In the fast stage of a planetary reducer, each planet gear needs a wear face on both sides, between the gear and its carrier. It also has to keep the needle cage in the gear's bore.

- Pin through the middle: Ø10.
- Gear: bore Ø14, with a recess Ø20.2 and 0.45 mm deep in each side. The two recess floors are 11.1 mm apart.
- Carrier window: 13.2 mm high.
- The part must never climb out of its recess, and the gear must keep some end play.
- Up to 1,600 rpm between gear and pin. The teeth are straight, so there is hardly any side force.
- Grease lubrication; 3,600 pieces a year.

The thickness decides everything here. Between the recess floors and the window's walls, 13.2 - 11.1 = 2.1 mm is left for two washers. At 0.91 mm each they leave 0.28 mm of end play. That is less than the 0.45 mm recess depth, so neither can climb out. At 0.8 mm the play would be 0.5 mm and one could escape; at 1.05 mm there would be none left.

0.91 mm is also a stock strip thickness, so nothing has to be ground. The washers are laser-cut from hardened spring steel strip, which resists wear, and tumbled to take off the burr.

The outside is Ø20, which leaves 0.1 mm all round in the recess. The bore is Ø10.2, free on the pin and well inside the gear's Ø14 bore, so the washer covers the end of the needle cage. Both faces are the same.

CAD program (build123d, mm):

```python
"""First washer."""

from collections import namedtuple
from build123d import *

Ring = namedtuple("Ring", "bore d width")
Stage = namedtuple("Stage", "module sun planet face cage washer_d carrier_d plate length window_w window_r throat_d")
washer_t = 0.91
stages = [Stage(1, 18, 27, 12, Ring(10, 14, 10), 20, 68, 6.5, 23.5, 35, 4.5, 30),
          Stage(1.25, 18, 27, 16, Ring(12, 16, 13), 24, 86, 7.5, 29.5, 43, 5, 34.4),
          Stage(1.25, 24, 24, 25, Ring(15, 19, 24), 23, 86, 8, 39.5, 40, 5, 34.4)]
first, second, third = stages
washer_play = 0.2
bore = first.cage.bore + washer_play
d = first.washer_d
thick = washer_t

with BuildPart() as part:
    with BuildSketch():
        Circle(d / 2)
        Circle(bore / 2, mode=Mode.SUBTRACT)
    extrude(amount=thick)

result = part.part
```
